- Purpose: the one fixed point of a greenhouse heating pipe that serves as a rail. Elsewhere the pipe slides in its supports as it warms.
- Pipe: 51 mm steel, underside 174.5 mm above a concrete floor; one stay under each of two pipes.
- Floor: two M10 anchors per stay, set on site.
- Load along the pipe: a 690 kg train may run into the row's buffers at 0.2 m/s. Allow 1 kN per pipe.
- Load downwards: 1.3 kN from a passing wheel.
- Damp surroundings, splashed floor.
- Required: 40 a year, for left and right pipes alike.

The blow acts along the pipe's axis, 200 mm above the floor, so the plate must be wide in that direction. I make it 200 mm at the floor and 60 mm under the pipe. With anchors 160 mm apart, the upright lifts beside one of them with 1,000 × 200 / 160 = 1.25 kN. The anchors stand 26 mm to one side of the upright, and the foot's edge bears on the floor 20 mm beyond them, so that anchor is pulled with 1.25 × 46 / 20 = 2.9 kN; the site must choose anchors good for that. The foot bends there with 1,250 × 26 = 32,500 N mm. Counting 70 mm of its length, less the 11 mm hole, that gives 32,500 / (59 × 4² / 6) = 207 MPa: under the 235 MPa of S235, but with little to spare.

It is one piece of 4 mm S235, laser-cut and bent once into a foot that reaches 46 mm out and has two 11 mm holes. The upright is welded under the pipe's centre line, so wheel loads go straight down through it.

A window with 8 mm corners lightens the upright and leaves sloping strips about 23 mm wide. The blow puts about 13 MPa in them. The piece is symmetrical along the pipe, so turned round it fits the other one. At 40 a year, cutting and one bend need no tooling. Once welded to the pipe it is painted all over, the foot's underside too, before it is bolted down: bare S235 would rust on the splashed floor.

The part in build123d (millimetres):

```python
"""Rail stay. Welded under the pipe and bolted to the floor, it takes the buffers' blow. Its foot lies at +x; turned round, it serves the other side."""

from build123d import *

SIDES = (-1, 1)
CLEAR = {3: 3.4, 4: 4.5, 5: 5.5, 6: 6.6, 8: 9.0, 10: 11.0, 12: 13.0}
PIPE_D = 51
PIPE_Z = 200
PIPE_UNDER = PIPE_Z - PIPE_D / 2
STAY_TOP = 60
STAY_BASE = 200
STAY_RIM = 26
STAY_FOOT, STAY_HOLES = 46, (26, 160)  # inboard and apart: for M10 concrete anchors, which belong to the site
TAPPED_T = 4


def bent(points, t, r=None):
    """The section of sheet t along a middle line, bent with an inside radius of r, or of t."""
    with BuildSketch(mode=Mode.PRIVATE) as section:
        with BuildLine():
            FilletPolyline(*points, radius=(r or t) + t / 2)
        trace(line_width=t)
    return section.sketch.clean()


z, heel, low, high = TAPPED_T / 2, 5 * TAPPED_T, STAY_RIM + TAPPED_T, PIPE_UNDER - STAY_RIM
section = bent([(0, PIPE_UNDER), (0, z), (STAY_FOOT, z)], TAPPED_T)
with BuildPart() as stay:
    with BuildSketch(Plane.XZ):
        add(section)
    extrude(amount=STAY_BASE / 2, both=True)
    with BuildSketch(Plane.YZ):
        half = [(STAY_BASE / 2, 0), (STAY_BASE / 2, heel), (STAY_TOP / 2, PIPE_UNDER)]
        Polygon(*half, *[(-y, v) for y, v in half[::-1]], align=None)
    extrude(amount=2 * STAY_FOOT, both=True, mode=Mode.INTERSECT)
    with BuildSketch(Plane.YZ) as window:
        half = [(STAY_BASE / 2 - low, low), (STAY_TOP / 4, high)]
        Polygon(*half, *[(-y, v) for y, v in half[::-1]], align=None)
        fillet(window.vertices(), 8)
    extrude(amount=TAPPED_T, both=True, mode=Mode.SUBTRACT)
    with Locations(*[(STAY_HOLES[0], s * STAY_HOLES[1] / 2, TAPPED_T) for s in SIDES]):
        Hole(CLEAR[10] / 2, TAPPED_T)

result = stay.part
```
